- A side upright of a delivery robot stands above a drive wheel, where nothing can support it from below. This part leads its load to the nearest post.
- Datum: the upright's axis on the deck's top face.
- Upright: 25 mm fore and aft, 12 mm across, with M5 threads in its foot 6.5 mm before and behind the axis.
- Post: 20 x 20 mm, under the 3 mm deck, its axis 48 mm inboard, with an M6 thread in its top.
- The part lies on the deck. A tub's underside lies 26 mm above the deck.
- Load: 300 N down from the upright, bumps included.
- Two per robot, so 6,000 a year.

This is a short cantilever, 48 mm from post to upright. I saw it from aluminium flat bar of 25 x 12 mm, as wide as the upright, so it needs only drilling.

The weakest section is at the post's 6.6 mm hole: 300 x 48 / ((25 - 6.6) x 12² / 6) = 33 MPa, far below what 6063-T6 bears. The thickness serves stiffness more than strength.

The bar is 64 mm long. It ends flush with the upright's outer face, 6 mm beyond the axis, and with the post's far side, 10 mm beyond its axis. Two 5.5 mm holes let the upright's screws come up from under the deck. The post's M6 screw goes down from above, and its head ends about 15 mm above the deck, well under the tub.

CAD program (CadQuery, mm):

```python
"""Outrigger. It leads a side upright's load past the wheel into a post."""

import cadquery as cq

POSTS = [(40, -92), (140, 228), (144, 48)]
UPRIGHT_W = 25
UPRIGHT_T = 12
UPRIGHT_PITCH = 13
SIDE_UPRIGHT = (192, 48)
OUTRIGGER_SPAN = SIDE_UPRIGHT[0] - POSTS[2][0]
OUTRIGGER_END = 10


def both(points):
    """Each point on the left, then on the right."""
    return [(s * p[0], *p[1:]) for s in (1, -1) for p in map(tuple, points)]


BAR_END = both([(UPRIGHT_PITCH / 2, 0, 0)])

bar = (
    cq.Workplane("XY")
    .box(UPRIGHT_T / 2 + OUTRIGGER_SPAN + OUTRIGGER_END, UPRIGHT_W, UPRIGHT_T, centered=(False, True, False))
    .translate((-OUTRIGGER_SPAN - OUTRIGGER_END, 0, 0))
    .faces(">Z")
    .workplane(origin=(0, 0, 0))
    .pushPoints([(0, y) for y, *_ in BAR_END])
    .hole(5.5)
    .pushPoints([(-OUTRIGGER_SPAN, 0)])
    .hole(6.6)
)

result = bar
```
